- Lid for two AAA cells in the belly of a child's robot. EN 62115 applies: it opens only with a tool, and the fastener stays with the lid.
- Datum: x forward, y left, z above the floor. The belly is at z = 16.
- Recess: x = −20.1 to 31.6, y = ±11.9, 1.5 mm deep. It has an ear of radius 3.5 round (6, 15.3).
- M2 thread above the ear, from z = 22.5 to 27. The hole below it has room for a 4.5 mm retaining washer.
- Opposite side: two slots 8 mm wide at x = −6 and 18. There the body's floor, top at z = 17.6, begins at y = −12.8, with free space above it to z = 19.6 and out to y = −15.6.
- Cells: 10.3 mm thick, axes at y = ±5.4, z = 23.1. They weigh 23 g together and hit the lid in a drop.
- Opened often. 60,000 a year.

One fastener is cheapest, so the other side hooks in. Two tongues, 7.5 mm wide and 1.3 thick, reach 1.6 mm over the body's floor. The lid is tilted in, tongues first, and swung shut.

ABS moulding forms plate and tongues together. The plate is 1.5 mm thick and lies flush in the recess with 0.25 mm of play all round.

At the ear a boss drops to z = 14.5, which doubles the thickness under the screw's head to 3 mm, because that spot is tightened again and again. It also sets the screw: an M2 × 12 ends at 14.5 + 12 = 26.5 mm and engages 4 mm of thread. The hole is 2.5 mm, so a 4.5 mm washer gripping the screw above the lid cannot pass, and the screw stays captive.

Two low ribs across the inside stop 0.2 mm short of the cells and support them in a drop.

The model, in CadQuery:

```python
"""Battery hatch."""

import math
import cadquery as cq

WALL = 1.6
DRAFT = 1
PLAY = 0.25  # running clearance between mouldings
BELLY = 16
CLEAR = 2.5
CELL_L = 44.3
CELL_X = -16.4
CELL_Z = 23.1
BOX_X = (CELL_X - 2.9, CELL_X + CELL_L + 2.9)
BOX_Y = 11.1
CRADLES, CRADLE_D = (CELL_X + 8, CELL_X + CELL_L - 15), 10.7
HATCH_THICK, HATCH_LEDGE, HATCH_SCREW, TONGUES, TONGUE_W = 1.5, 0.8, (6, 15.3), (-6, 18), 8
HATCH_EAR, HATCH_SEAT = 3.5, BELLY - 1.5  # radius of the ear's pocket; z of the boss that carries the screw's head over the washer's recess


def slope(degrees):
    return math.tan(math.radians(degrees))


def make_hatch():
    """Battery hatch: two tongues on one side, a captive screw on the other"""
    floor = BELLY + WALL
    ledge = HATCH_LEDGE - PLAY
    ear = HATCH_EAR - PLAY
    width = TONGUE_W - 2 * PLAY

    # The hatch with its screw ear and the roots of its tongues.
    part = (
        cq.Workplane("XY", origin=(sum(BOX_X) / 2, 0, BELLY))
        .rect(BOX_X[1] - BOX_X[0] + 2 * ledge, 2 * (BOX_Y + ledge))
        .extrude(HATCH_THICK)
        .edges("|Z")
        .fillet(1 + ledge)
    )
    part = part.union(
        cq.Workplane("XY", origin=(HATCH_SCREW[0], (BOX_Y + HATCH_SCREW[1]) / 2, BELLY))
        .slot2D(HATCH_SCREW[1] - BOX_Y + 2 * ear, 2 * ear, 90)
        .extrude(HATCH_THICK)
    )
    part = part.union(
        cq.Workplane("XY", origin=(0, 0, BELLY))
        .pushPoints([(x, -BOX_Y - (WALL + 0.1) / 2) for x in TONGUES])
        .rect(width, WALL + 0.1 - 2 * PLAY)
        .extrude(HATCH_THICK)
    )

    tongue = (
        cq.Workplane("YZ", origin=(-width / 2, 0, 0))
        .polyline([
            (-BOX_Y - 3.3, floor + 0.1),
            (-BOX_Y - WALL + PLAY - 0.1, floor + 0.1),
            (-BOX_Y - WALL + PLAY - 0.1, BELLY + 1),
            (-BOX_Y + 0.2, BELLY + 1),
            (-BOX_Y + 0.1, floor + 1.4),
            (-BOX_Y - 3.3, floor + 1.4),
        ])
        .close()
        .extrude(width)
    )
    tongue = tongue.edges("|X").edges(">Z").edges(">Y").fillet(0.6)
    tongue = tongue.edges("|X").edges("<Y").fillet(0.4)
    for x in TONGUES:
        part = part.union(tongue.translate((x, 0, 0)))

    part = part.union(
        cq.Workplane("XY", origin=(0, 0, BELLY + HATCH_THICK))
        .pushPoints([(x, 0) for x in CRADLES])
        .rect(1.2, 2 * (BOX_Y - 2))
        .extrude(CELL_Z - CRADLE_D / 2 - BELLY - HATCH_THICK)
    )

    high = BELLY - HATCH_SEAT
    boss = cq.Solid.makeCone(
        ear, ear - high * slope(DRAFT), high, cq.Vector(*HATCH_SCREW, BELLY), cq.Vector(0, 0, -1)
    )
    part = part.union(cq.Workplane(obj=boss))
    return part.cut(
        cq.Workplane("XY", origin=(*HATCH_SCREW, HATCH_SEAT)).circle(CLEAR / 2).extrude(floor - HATCH_SEAT)
    )


result = make_hatch()
```
